Close the underside of a robot's base against water, IP67, so that it can still be opened to service the motor and belt inside. It carries no load.

Origin is the base's axis on the floor plane, x forward, in mm. The opening is the outline drawn round three circles: radius 70 at (0, 0), and radius 12 at (−110, 40) and (−110, −40). Round it runs a flat land, 11.5 wide, recessed to z = 8. The land can be tapped M4 along its middle wherever you want screws. Nothing may stand below z = 0, as the base is bolted to a flat floor. A motor inside, at x = −83, hangs down to z = 7.

We build 1,500 arms a year, with one such closure each.

Eight millimetres of recess must hold seal, plate and screw heads. I give the seal 2 mm when squeezed, the plate 3 mm, and M4 button heads 2.2 mm. That leaves 0.8 mm above the floor. The plate's inner face lies at z = 6, 1 mm from the motor.

A thin plate bows between its screws, so the seal is foam, 3 mm thick as cut, which follows the bow. Fourteen screws stand at most 43 mm apart. The holes are reamed to 5.6 mm for pressed-in steel bushes, 5 mm long; these stop the screws at the right squeeze and keep the foam from being crushed.

The outline follows the opening at 11 mm, with 0.5 mm of play in the recess. It is laser cut from 5052-H32 sheet, reamed in a jig and painted. There are no bends or threads in it.

The model, in FreeCAD:

```python
"""Bottom plate. Here z = 0 is its lower face, which lies 3 mm above the floor; x and y count from the base's axis."""

import math
import FreeCAD as App
import Part
from FreeCAD import Vector

LIMITER = {3: (4.6, 3.3), 4: (5.6, 4.3)}  # for M3 and M4: diameter and bore of the steel bush in a screw's hole, which takes the screw's load and sets the foam's squeeze


def polar(r, angle, about=(0, 0)):
    return about[0] + r * math.cos(math.radians(angle)), about[1] + r * math.sin(math.radians(angle))


def both(spots):
    """Spots and their images across the first axis."""
    return [(a, s * b) for a, b in spots for s in (1, -1)[:1 + bool(b)]]


BOTTOM_T = 3
BOTTOM_LAND = 11
BOTTOM_OPENING = [(0, 0, 70), (-110, 40, 12), (-110, -40, 12)]
BOTTOM_SCREWS = both([(75.5, 0), *[polar(75.5, 32 * k) for k in (1, 2, 3)], (-50, 68), (-92, 61), (-127.5, 40), (-127.5, 0)])  # about 42 apart


def wrap(circles, inset=0.0):
    """The arcs (start, middle, end) of an outline; straight tangents join them."""
    circles = [(x, y, r - inset) for x, y, r in circles]
    leave = [math.atan2(b[1] - a[1], b[0] - a[0]) - math.acos((a[2] - b[2]) / math.dist(a[:2], b[:2])) for a, b in zip(circles, circles[1:] + circles[:1])]
    arcs = []
    for (x, y, r), first, last in zip(circles, leave[-1:] + leave, leave):
        turn = (last - first) % math.tau - (math.tau if r < 0 else 0)
        arcs.append([Vector(x + r * math.cos(first + turn * t), y + r * math.sin(first + turn * t), 0) for t in (0, 0.5, 1)])
    return arcs


def outline(circles, inset=0.0):
    arcs = wrap(circles, inset)
    edges = [e for arc, then in zip(arcs, arcs[1:] + arcs[:1]) for e in (Part.Arc(*arc).toShape(), Part.makeLine(arc[2], then[0]))]
    return Part.Face(Part.Wire(edges))


BOTTOM_OUTLINE = [(x, y, r + BOTTOM_LAND) for x, y, r in BOTTOM_OPENING]
BOTTOM_SEATS = [(BOTTOM_SCREWS, LIMITER[4][0])]
circles = BOTTOM_OUTLINE
thick = BOTTOM_T
holes = BOTTOM_SEATS

plate = outline(circles).extrude(Vector(0, 0, thick))
plate = plate.cut([Part.makeCylinder(d / 2, thick, Vector(x, y, 0)) for spots, d in holes for x, y in spots])

result = plate
Part.show(result)
```
